Design the body that joins motor, reducer and output bearing of a robot's arm drive. Datum: the drive axis, with z = 0 in the crank's middle plane and minus toward the motor.

- Bearing 41 x 8, from z = -20 to -12; a cap's 41 mm spigot follows, with its rim at -8.8 and eight M2.5 on 47.
- Reducer ring 50 x 6, seated at -42, six M3 on 44; its cup, 35.6 across, turns in front.
- Motor 60 square at -55: pilot 50, four M5 on 70.
- Robot base 40 below the axis: M4 threads at x = ±34, z = -28 and -36; 4 mm dowels at x = ±34, z = -50. Ahead of z = -24 the base must stay free at the sides.
- A 14 mm buffer on the crank, at radius 35, z = -18.5 to -8.5, must be stopped 69.5° above and 65.5° below level, on either side, at 9 N m.
- To master the axis, a 3 mm pin goes through the level crank at radius 23.5, on either side, and 5 deep into the body.
- A cable clip is screwed to the top of the motor's flange: M4 at x = -18, z = -51.

The reducer runs in grease. 1,200 a year.

Bearing, reducer and motor must share one axis, so one piece holds all three. I mill it from 6061: 1,200 a year doesn't need a casting tool, and every seat would have to be machined anyway.

A 54 mm barrel leaves 6.5 of wall round the bearing. Behind the bearing the bore narrows to 38, which clears the turning cup, and opens to 50 for the reducer ring and the motor's pilot. The 77 mm wide foot starts at z = -24, so the nose stands free.

The stops are part of the body. A rib above the barrel, 2 x 35 x cos 69.5° - 14 = 10.5 wide, and a keel below it, 15 wide, meet the buffer at the two angles. Both are symmetrical, so the housing works with the crank on either side. At 9 N m the keel takes about 280 N.

Dowel holes of 4.05 let both dowels of the wide pair enter. An M8 x 1 port in the barrel takes the grease.

The part in build123d (millimetres):

```python
"""Drive housing."""

import math
from build123d import *

LINK_RANGE = (-24.5, 110.5)  # of the link that the crank drives: degrees below level, from stop to stop
BELL_ANGLE = 45  # the buffer stands that many degrees above the link
DRIVE_H = 40  # drive axis above its foot
MASTER_D, MASTER_DEPTH = 3, 5  # a pin through the level crank into the housing masters the axis
DOWEL_SLIP_D = 4.05  # reamed in the foot, so that both dowels of the wide pair enter
STOP_R = 35
STOP_SLEEVE = (5.8, 14, 10)
STOP_RIB_TOP = 37
STOP_RIB_W, STOP_KEEL_W = [2 * STOP_R * math.cos(math.radians(BELL_ANGLE - end)) - STOP_SLEEVE[1] for end in LINK_RANGE]
OUTPUT_BEARING = (25, 41, 8)
SPLINE_D = 50
SPLINE_PCD = 44
CUP_L = 18.5
CLAMP_T = 2.5
CUP_ROOM = 1
HOUSING_Z = -9
BEARING_Z = -12
CUP_Z = BEARING_Z - OUTPUT_BEARING[2] - CLAMP_T - CUP_ROOM
SPLINE_Z = CUP_Z - CUP_L
MOTOR_Z = SPLINE_Z - 13
CAP_PCD = 47
CAP_SCREWS = 8
HOUSING_D, HOUSING_BORE, HOUSING_FLANGE_T, HOUSING_CORNER, HOUSING_LEAD_IN = 54, 38, 8, 4, 0.5
GREASE_Z, GREASE_ANGLE, CLIP_X, CLIP_TAP = -29, 30, -18, 9.5  # the grease port in the barrel, and an M4 for a cable clip in the flange
GREASE_PLUG = dict(d=8, pitch=1, length=8, taper=16, key=4, socket=4, proud=1)  # DIN 906 M8 x 1: its taper binds in the port before its tip passes the wall
DRIVE_FOOT_W, DRIVE_FOOT_T, DRIVE_FOOT_Z, NECK_BLEND, FOOT_BLEND = 77, 8, -24, 5.5, 1.6  # the foot stands back, to leave the base free at the sides of the nose
DRIVE_SCREW_X, DRIVE_SCREW_Z, DRIVE_DOWEL_Z = 34, (-28, -36), -50
ARM_MOTOR = dict(square=60, flange=6, body=44, cap=26, pilot=50, pcd=70, screw=5, shaft=8, shoulder=3, reach=25, brake=12)
SCREWS = {2: (3.8, 2, 1.5, 2.2, 0.4), 2.5: (4.5, 2.5, 2, 2.9, 0.45), 3: (5.5, 3, 2.5, 3.4, 0.5), 4: (7, 4, 3, 4.5, 0.7), 5: (8.5, 5, 4, 5.5, 0.8), 6: (10, 6, 5, 6.6, 1), 8: (13, 8, 6, 9, 1.25)}
LEAD_IN = 0.3


def polar(r, angle, x=0):
    return x + r * math.cos(math.radians(angle)), r * math.sin(math.radians(angle))


def outline(points, radius=0):
    """A polygon, drawn anticlockwise, with rounded corners."""
    area = sum(a[0] * b[1] - a[1] * b[0] for a, b in zip(points, [*points[1:], points[0]]))
    with BuildSketch(mode=Mode.PRIVATE) as shape:
        Polygon(*(points if area > 0 else points[::-1]), align=None)
        if radius:
            fillet(shape.vertices(), radius)
    return shape.sketch


def half_section(*corners):
    """What is revolved about z: corners (diameter, z), or (diameter, z, chamfer)."""
    points = []
    for k, (d, z, *edge) in enumerate(corners):
        here = Vector(d / 2, z)
        neighbours = [Vector(other[0] / 2, other[1]) for other in (corners[k - 1], corners[(k + 1) % len(corners)])]
        points += [here + (other - here).normalized() * edge[0] for other in neighbours] if edge else [here]
    return Plane.XZ * outline([(p.X, p.Y) for p in points])


def bore(d, places, depth, z=0, way=-1):
    """Upright holes from height z, to be subtracted."""
    return [Solid.make_cylinder(d / 2, depth, Plane((x, y, z), z_dir=(0, 0, way))) for x, y in places]


def cross_bore(d, start, way, depth):
    return Solid.make_cylinder(d / 2, depth, Plane(start, z_dir=way))


def mouth(d, start, way, size=LEAD_IN):
    """The lead-in of a bore, to be subtracted."""
    return Solid.make_cone(d / 2 + size, d / 2, size, Plane(start, z_dir=way))


def fit_bore(d, places, depth, z=0, way=-1):
    """Upright reamed holes from height z, each with its lead-in."""
    return bore(d, places, depth, z, way) + [mouth(d, (x, y, z), (0, 0, way)) for x, y in places]


def circle_of(pcd, count, start=0):
    return [polar(pcd / 2, start + 360 * k / count) for k in range(count)]


def nose_outline():
    """The barrel in front of the foot, with the rib and the keel that stop the crank."""
    with BuildSketch(mode=Mode.PRIVATE) as plan:
        Circle(HOUSING_D / 2)
        Rectangle(STOP_RIB_W, STOP_RIB_TOP, align=(Align.CENTER, Align.MIN))
        Rectangle(STOP_KEEL_W, DRIVE_H, align=(Align.CENTER, Align.MAX))
        fillet(plan.vertices().filter_by(lambda corner: 1 < abs(corner.Y) < HOUSING_D / 2), NECK_BLEND)
    return plan.sketch


def housing_outline(flange):
    """The housing from the front: its square flange, or its barrel, on the foot and under the rib."""
    half, wide, foot = ARM_MOTOR["square"] / 2, DRIVE_FOOT_W / 2, DRIVE_FOOT_T - DRIVE_H
    sole = [(-wide, foot), (-wide, -DRIVE_H), (wide, -DRIVE_H), (wide, foot)]
    low = foot + NECK_BLEND  # the neck is the hollow that one cutter leaves between barrel and foot
    neck = Vector(math.sqrt((HOUSING_D / 2 + NECK_BLEND) ** 2 - low**2), low)
    touch = neck.normalized() * HOUSING_D / 2
    with BuildSketch(mode=Mode.PRIVATE) as plan:
        if flange:
            Polygon(*sole, (half, foot), (half, half), (-half, half), (-half, foot), align=None)
            fillet(plan.vertices().group_by(Axis.Y)[-1], HOUSING_CORNER)
            fillet(plan.vertices().filter_by(lambda corner: abs(corner.X) < half + 1 and corner.Y < 0), FOOT_BLEND)
        else:
            with BuildLine():
                Polyline((-neck.X, foot), *sole, (neck.X, foot))
                ThreePointArc(touch, (0, HOUSING_D / 2), (-touch.X, touch.Y))
                for side in (1, -1):
                    ThreePointArc((side * neck.X, foot), (side * (neck.X - NECK_BLEND), low), (side * touch.X, touch.Y))
            make_face()
        Rectangle(STOP_RIB_W, STOP_RIB_TOP, align=(Align.CENTER, Align.MIN))
        fillet(plan.vertices().filter_by(lambda corner: abs(corner.X) < STOP_RIB_W and 0 < corner.Y < half + 1), NECK_BLEND)
    return plan.sketch


flange_z, floor, d = MOTOR_Z + HOUSING_FLANGE_T, BEARING_Z - OUTPUT_BEARING[2], OUTPUT_BEARING[1]
with BuildPart() as housing:
    extrude(Plane.XY.offset(MOTOR_Z) * housing_outline(True), HOUSING_FLANGE_T, dir=(0, 0, 1))
    extrude(Plane.XY.offset(flange_z) * housing_outline(False), DRIVE_FOOT_Z - flange_z, dir=(0, 0, 1))
    extrude(Plane.XY.offset(DRIVE_FOOT_Z) * nose_outline(), HOUSING_Z - DRIVE_FOOT_Z, dir=(0, 0, 1))
    revolve(half_section((0, HOUSING_Z), (d + 2 * HOUSING_LEAD_IN, HOUSING_Z), (d, HOUSING_Z - HOUSING_LEAD_IN), (d, floor), (HOUSING_BORE, floor), (HOUSING_BORE, SPLINE_Z), (SPLINE_D, SPLINE_Z),
                         (SPLINE_D, MOTOR_Z + LEAD_IN), (SPLINE_D + 2 * LEAD_IN, MOTOR_Z), (0, MOTOR_Z)), Axis.Z, mode=Mode.SUBTRACT)  # both seats are H7
    add(bore(2.5, circle_of(CAP_PCD, CAP_SCREWS, 180 / CAP_SCREWS), 8, HOUSING_Z), mode=Mode.SUBTRACT)  # M2.5
    add(fit_bore(MASTER_D, circle_of(CAP_PCD, 2), MASTER_DEPTH, HOUSING_Z), mode=Mode.SUBTRACT)
    add(bore(3, circle_of(SPLINE_PCD, 6), 9, SPLINE_Z, 1), mode=Mode.SUBTRACT)  # M3
    add(bore(5, circle_of(ARM_MOTOR["pcd"], 4, 45), HOUSING_FLANGE_T, MOTOR_Z, 1), mode=Mode.SUBTRACT)  # M5
    add(cross_bore(GREASE_PLUG["d"], (0, 0, GREASE_Z), (*polar(1, GREASE_ANGLE), 0), HOUSING_D), mode=Mode.SUBTRACT)  # M8 x 1, for a taper plug to DIN 906
    add(cross_bore(4, (CLIP_X, ARM_MOTOR["square"] / 2, MOTOR_Z + HOUSING_FLANGE_T / 2), (0, -1, 0), CLIP_TAP), mode=Mode.SUBTRACT)  # M4
    for side in (1, -1):
        for hole, z in [(SCREWS[4][3], z) for z in DRIVE_SCREW_Z] + [(DOWEL_SLIP_D, DRIVE_DOWEL_Z)]:
            add(cross_bore(hole, (side * DRIVE_SCREW_X, -DRIVE_H, z), (0, 1, 0), DRIVE_FOOT_T + 1), mode=Mode.SUBTRACT)
        add(mouth(DOWEL_SLIP_D, (side * DRIVE_SCREW_X, DRIVE_FOOT_T - DRIVE_H, DRIVE_DOWEL_Z), (0, -1, 0)), mode=Mode.SUBTRACT)

result = housing.part
```
